- Joins three winding ends of a 7.5 kW, 400 V compressor motor into a star point, inside its terminal box.
- Sits on three M5 studs in a row, 14 mm apart, each with a spring washer of 9.2 mm and a nut on top.
- An insulating barrier runs parallel to the row, its face 6.25 mm from the studs' centre line and higher than the link.
- Current: the terminals are rated at 25 A.
- Damp air is possible; contacts must stay good for years without retightening.
- Must lift off by hand when the motor is wired in delta.
- 6,000 a year.

A flat strip with three holes is enough, stamped from brass C260 sheet 1.21 mm thick. Copper would conduct better, but the current doesn't need it. At a hole the section is (10 − 5.3) × 1.21 = 5.7 mm², so 25 A makes 4.4 A/mm² over a very short length.

The link is 10 mm wide, which gives the 9.2 mm washers a full seat and stays 1.25 mm clear of the barrier. It is 38 mm long, 5 mm past the outer studs.

Holes of 5.3 mm drop over M5 studs with room for small errors of pitch, and let the link lift straight off for delta. The corners have 4 mm radius, and tumbling takes off the burrs that would keep it from lying flat. The brass is left bare; its contacts in damp air are to be tested.

The part in CadQuery (millimetres):

```python
"""Star link."""

import cadquery as cq

STUDS = [(x, y) for y in (-7, 7) for x in (-14, 0, 14)]

thick = 1.21
holes = [(5.3, [(x, 0) for x, _ in STUDS[:3]])]

sheet = cq.Workplane("XY").rect(38, 10).extrude(thick).edges("|Z").fillet(4)
for d, places in holes:
    sheet = sheet.cut(cq.Workplane("XY").pushPoints(places).circle(d / 2).extrude(thick))

result = sheet
```
